- Closes the front half of the drum round a robot's base, over a loop of moving cable conduit.
- Datum: the drum's axis, with z = 0 at the base's mounting face.
- Base: a turned rim 496.6 mm across, z = 36 to 58, with M6 threads at z = 47, at −158°, −90° and 8°. The foot's top is at z = 36.
- Two neighbouring shells meet it at 195° and 15°. Behind each seam a strap has an M4 thread 3° inside this piece, at z = 345.
- The conduit sweeps out to radius 235.
- A skirt of inside radius 261.5 turns round it from z = 328 upward; the two must overlap. The skirt is screwed to the column in two halves, which come off sideways.
- It must come off sideways while the column above stays put.
- Fitters handle it. Wet, dusty cell; no load but knocks.
- Our deburring machine takes nothing over 300 mm.
- 200 a year.

The piece has to slip off sideways, so it can't wrap more than half the rim. I make it 179.8°, which also leaves a gap of about 0.9 mm at one seam. With an outside radius of 250 mm and 1.5 mm of DC01 sheet, its inside is 497 mm across. That is 0.4 mm over the rim, enough for a rolled part. The conduit keeps 13.5 mm inside it and the turning skirt 11.5 mm outside, so low screw heads pass.

It stands from z = 36 to 360, which puts 32 mm of it behind the skirt against splashes. So the skirt's halves have to come off first, which also bares the two strap screws at z = 345. The blank is laser-cut with its five holes, three of 6.6 mm and two of 4.5 mm, and then rolled, so it needs no press tool. At about 780 mm round it is too long for the deburring machine. All its rims are broken 0.3 mm by hand, and it is then powder-coated black.

The part in CadQuery (millimetres):

```python
"""Front jacket."""

import cadquery as cq

CLEAR = {3: 3.4, 4: 4.5, 5: 5.5, 6: 6.6, 8: 9, 10: 11, 12: 13.5, 16: 17.5, 20: 22}
EDGE_BREAK = 0.3  # off cut edges that a hand meets

JACKET_R, JACKET_T = 250, 1.5
JACKET_LOW, JACKET_TOP = 36, 360
JACKET_SCREW_Z = 47
JACKET_SCREWS = (-158, -90, 8)  # degrees
STRAP_LOW, STRAP_TOP, STRAP_SWEEP = 335, 355, 12  # ties the jacket's shells at the top
SEAM_GAP = 0.2  # degrees
START, SWEEP = 195, 180 - SEAM_GAP
STRAP_SCREWS = (START + STRAP_SWEEP / 4, START + SWEEP + SEAM_GAP - STRAP_SWEEP / 4)


def clearance_hole(m, angle, z):
    """A cutter for a radial screw hole through the shell."""
    return (
        cq.Workplane("YZ", origin=(JACKET_R - JACKET_T - 1, 0, z))
        .circle(CLEAR[m] / 2)
        .extrude(JACKET_T + 2)
        .rotate((0, 0, 0), (0, 0, 1), angle)
    )


jacket = (
    cq.Workplane("XZ")
    .center(JACKET_R - JACKET_T / 2, (JACKET_LOW + JACKET_TOP) / 2)
    .rect(JACKET_T, JACKET_TOP - JACKET_LOW)
    .revolve(SWEEP, (-(JACKET_R - JACKET_T / 2), 0, 0), (-(JACKET_R - JACKET_T / 2), 1, 0))
    .rotate((0, 0, 0), (0, 0, 1), START)
)

# The cut edges all round the shell, inside and out
jacket = jacket.faces("%CYLINDER").edges().chamfer(EDGE_BREAK)

for angle in JACKET_SCREWS:
    jacket = jacket.cut(clearance_hole(6, angle, JACKET_SCREW_Z))
for angle in STRAP_SCREWS:
    jacket = jacket.cut(clearance_hole(4, angle, (STRAP_LOW + STRAP_TOP) / 2))

result = jacket
```
